Front plate of a dial gauge's gear movement. Millimetres from the hands' axis, x right, y up, seen from the front.
- Case: three M2 threads at radius 34.3, at 0°, 120° and 240°. The plate must shift 0.2 any way to set a gear mesh.
- It holds a turning anodised bezel by its lip, bore 74.5, inside a 76.6 recess.
- Bearings, placed within 0.04: a 5 mm bush at (0, 0); two 3 mm jewels, 1.5 long, at (14.29, 8.25) and (−14.29, −8.25).
- Four pillars with 3 mm spigots: (25, −10), (10.5, 26.3), (−24, 8), (−4, −25).
- A 60 mm dial lies flat on the front, held by two M2 screws at radius 26.5, at 30° and 210°.
- Two 2 mm solid pins that hold a hairspring: (−7.47, −18.17), (−7.98, −12.69).
- Another dial turns 4.3 in front of the plate's back.
- Low mass; 3,000 a year.

The bezel's lip rubs on this plate, and bearings, pins and pillars are all fixed in it. Brass runs well against anodised aluminium, and takes press fits and small threads.

At 2 mm it is thicker than the jewels and gives the dial's M2 screws five turns of thread. The 1.6 mm heads of the case screws still pass 0.7 mm under the turning dial.

The diameter is 75.8 mm. It covers the bezel's lip by 0.65 mm, and by 0.45 mm when shifted, without touching the recess. The case screws have 2.4 mm holes for that shift.

The outline is laser-cut. Seats for bush, jewels and pillars are then reamed in one set-up, since they set the wheels' centres. The pillar holes are countersunk to 3.8 mm in front, so the rivets end flush under the dial. The pin holes are 1.98 mm, a press fit. Two 24 mm windows take off 15 g.

The part in CadQuery (millimetres):

```python
"""Main plate."""

from math import cos, radians, sin
import cadquery as cq


def polar(r, angle):
    return r * cos(radians(angle)), r * sin(radians(angle))


def bolt_circle(r, count, start):
    return [polar(r, start + 360 * i / count) for i in range(count)]


def turned(x, y, angle):
    c, s = polar(1, angle)
    return x * c - y * s, x * s + y * c


TIGHT = 0.02
M2 = 2
M2_CLEAR = 2.4
DOWEL_D = 2
DOWEL_HOLE = DOWEL_D - TIGHT
MODULE = 0.3
WHEEL, PINION = (100, -0.4), (10, 0.4)
TRAIN_ANGLE = 30
JEWEL_D = 3
CENTRES = MODULE * (WHEEL[0] + PINION[0]) / 2
INTER_AT, TAKE_UP_AT = polar(CENTRES, TRAIN_ANGLE), polar(-CENTRES, TRAIN_ANGLE)
PLATE_T = 2
PLATE_D = 75.8
RIVET_D = 3.8  # the pillars' countersunk rivet heads
SPIGOT_D = 3
PILLARS = [(25, -10), (10.5, 26.3), (-24, 8), (-4, -25)]
PLATE_WINDOWS = (24, [(-8, 17), (10, -16)])
DIAL_SCREWS = bolt_circle(26.5, 2, TRAIN_ANGLE)
PIPE_BUSH_D = 5
HAIR_T = 0.3
HAIR_R = 4.4
HAIR_STEP = 0.5
HAIR_HALVES = 21
HAIR_KNEE = 1
HAIR_TAIL = 13
STUD_SPAN = 5
HAIR_RADII = [HAIR_R + HAIR_STEP * i for i in range(HAIR_HALVES)]
HOOK_R = (DOWEL_D + HAIR_T) / 2
STUDS = [turned(side - HAIR_RADII[-1], HAIR_KNEE - HAIR_TAIL + along, TRAIN_ANGLE)
         for side, along in ((-HOOK_R, 0), (HOOK_R, STUD_SPAN))]
PLATE_SCREWS = bolt_circle(34.3, 3, 0)
PLATE_FITS = [(PIPE_BUSH_D, [(0, 0)]), (JEWEL_D, [INTER_AT, TAKE_UP_AT])]


plate = cq.Workplane("XY").circle(PLATE_D / 2).extrude(PLATE_T)

for d, places in PLATE_FITS + [PLATE_WINDOWS, (DOWEL_HOLE, STUDS), (M2, DIAL_SCREWS), (M2_CLEAR, PLATE_SCREWS)]:
    plate = plate.faces(">Z").workplane(origin=(0, 0, PLATE_T)).pushPoints(places).hole(d)

plate = (
    plate.faces(">Z")
    .workplane(origin=(0, 0, PLATE_T))
    .pushPoints(PILLARS)
    .cskHole(SPIGOT_D, RIVET_D, 90)
)

result = plate
```
